Design the lid over the base motor and connector box of a welding robot's turret. It seals to IP54 and comes off for service.

Datum: base axis at floor level, x forward, y left. Screw bosses (M4) stand at z = 282 at (-208, 44), (-208, -62), (-88, 99), (-88, -73.5), and at z = 305 at (-34, 108), (-20, -73.5), (14, 108), (40, -73.5). A 6 mm foam strip surrounds the mouth, whose corners are (66, 86), (30, 108), (-65, 108), (-209, 53), (-209, -73), (66, -73). It follows both levels and is 2 high when squeezed.

The motor's top is at z = 299, and its encoder housing reaches back to x = -52 at z = 298. A wall stands ahead at x = 73 up to y = 90, then slants back to (53, 103). A post starts at y = 126. 400 a year.

The bosses lie on two levels 23 mm apart, and the strip follows them, so one sheet with two opposite bends closes the whole mouth. I use 2 mm DC01, laser-cut, bent, tumbled and painted.

Both bends are 42°. The slope begins at x = -76 and is level again at about x = -48, so it rises behind the encoder housing and clears it. Over the motor there are 6 mm.

The rear panel narrows with the box. The front panel ends at x = 72 and its left corner is cut back along the slanting wall. The left edge lies at y = 116, which covers the strip and stays 10 mm off the post.

The eight screws pull the sheet onto the bosses, and these set the foam's squeeze, so the lid can't be overtightened onto it. The holes are 4.5 wide, which takes up the error of two bends.

The part in CadQuery (millimetres):

```python
"""Turret lid."""

import math
import cadquery as cq

CLEAR = {3: 3.4, 4: 4.5, 5: 5.5, 6: 6.6, 8: 9, 10: 11, 12: 13.5, 16: 18}

BOX_TOP = 282
WELL_TOP = 305
LID_BEND = -76  # here the lid starts to rise over the J1 motor
LID_SCREWS_REAR, LID_SCREWS_FRONT = [(-208, 44), (-208, -62), (-88, 99), (-88, -73.5)], [(-34, 108), (-20, -73.5), (14, 108), (40, -73.5)]

LID_T, LID_ANGLE, LID_LEFT, LID_RIGHT = 2, 42, 116, -82
SIN, COS = math.sin(math.radians(LID_ANGLE)), math.cos(math.radians(LID_ANGLE))
LID_SLOPE = (WELL_TOP - BOX_TOP - 3 * LID_T * (1 - COS)) / SIN
LID_FRONT = LID_BEND + 3 * LID_T * SIN + LID_SLOPE * COS

INNER, OUTER = LID_T, 2 * LID_T  # bends have an inner radius of t
HEIGHT = WELL_TOP + LID_T - BOX_TOP

# The bent sheet, seen from the side and larger than the lid all round
sheet = (
    cq.Workplane("XZ")
    .moveTo(-230, BOX_TOP)
    .lineTo(LID_BEND, BOX_TOP)
    .tangentArcPoint((OUTER * SIN, OUTER * (1 - COS)))
    .line(LID_SLOPE * COS, LID_SLOPE * SIN)
    .tangentArcPoint((INNER * SIN, INNER * (1 - COS)))
    .lineTo(90, WELL_TOP)
    .line(0, LID_T)
    .lineTo(LID_FRONT, WELL_TOP + LID_T)
    .tangentArcPoint((-OUTER * SIN, -OUTER * (1 - COS)))
    .line(-LID_SLOPE * COS, -LID_SLOPE * SIN)
    .tangentArcPoint((-INNER * SIN, -INNER * (1 - COS)))
    .lineTo(-230, BOX_TOP + LID_T)
    .close()
    .extrude(150, both=True)
)

# The outline from above, as corners (x, y, radius)
OUTLINE = [
    (-218, LID_RIGHT, 4),
    (72, LID_RIGHT, 6),
    (72, 89.5, 7),
    (50, 103, 2),
    (50, LID_LEFT, 3),
    (LID_BEND, LID_LEFT, 0),
    (-218, 58, 4),
]
outline = (
    cq.Workplane("XY", origin=(0, 0, BOX_TOP - 5))
    .polyline([(x, y) for x, y, r in OUTLINE])
    .close()
    .extrude(HEIGHT + 10)
)
for x, y, r in OUTLINE:
    if r:
        corner = cq.selectors.NearestToPointSelector((x, y, BOX_TOP + HEIGHT / 2))
        outline = outline.edges("|Z").edges(corner).fillet(r)

screws = (
    cq.Workplane("XY", origin=(0, 0, BOX_TOP - 5))
    .pushPoints(LID_SCREWS_REAR + LID_SCREWS_FRONT)
    .circle(CLEAR[4] / 2)
    .extrude(HEIGHT + 10)
)

result = sheet.intersect(outline).cut(screws)
```
